Two side arms of a drone are 16 mm thin-walled tubes, held rigidly between hub plates 23 mm apart. The tube's axis lies midway, 11.5 mm from each plate. Each tube is gripped at two stations, 37.5 and 95.5 mm from the hub's centre, by a pair of identical pieces, one above the tube and one below. Design that piece.

At each station two M2.5 bolts run through both plates, 11 mm either side of the tube's axis. The plates end 4.5 mm outboard of the outer bolts.

Full thrust is 13 N at 347.5 mm from the centre, which puts 70 N on the outer station and 57 N on the inner one. The tube must neither slide nor turn. We need 24,000 a year.

The piece must fill the space from plate to tube and still let the bolts squeeze. Each half is 11.3 mm high instead of 11.5, so a gap of 0.4 mm stays between the two and the bolt force goes into the tube.

I mill it from 6061-T6 flat bar. Metal holds its grip under lasting bolt load, where plastic would creep. The profile is the same through the thickness, so it is cut lying flat, and both holes are drilled in a jig.

It is 28 mm long and 5 mm thick. Thickness leaves 1.1 mm beside each 2.8 mm bolt hole, and keeps the outer pair 2 mm inside the plates' edge. Above the 16 mm bore 3.5 mm of metal remains. About 1.6 mm stands between bore and bolt hole at the split, and as much outside the hole.

The part in CadQuery (millimetres):

```python
"""Clamp half. It lies flat: the tube runs along z through the origin."""

import cadquery as cq

GAP = 23  # between the hub plates
CLEAR_25 = 2.8
TUBE_D = 16
CLAMP_PITCH, CLAMP_L, CLAMP_T, CLAMP_SPLIT = 22, 28, 5, 0.4

clamp = (
    cq.Workplane("XY", origin=(0, CLAMP_SPLIT / 2, 0))
    .box(CLAMP_L, (GAP - CLAMP_SPLIT) / 2, CLAMP_T, centered=(True, False, True))
    .cut(cq.Workplane("XY").circle(TUBE_D / 2).extrude(CLAMP_T, both=True))
    .faces(">Y")
    .workplane(origin=(0, 0, 0))
    .rarray(CLAMP_PITCH, 1, 2, 1)
    .hole(CLEAR_25)
)

result = clamp
```
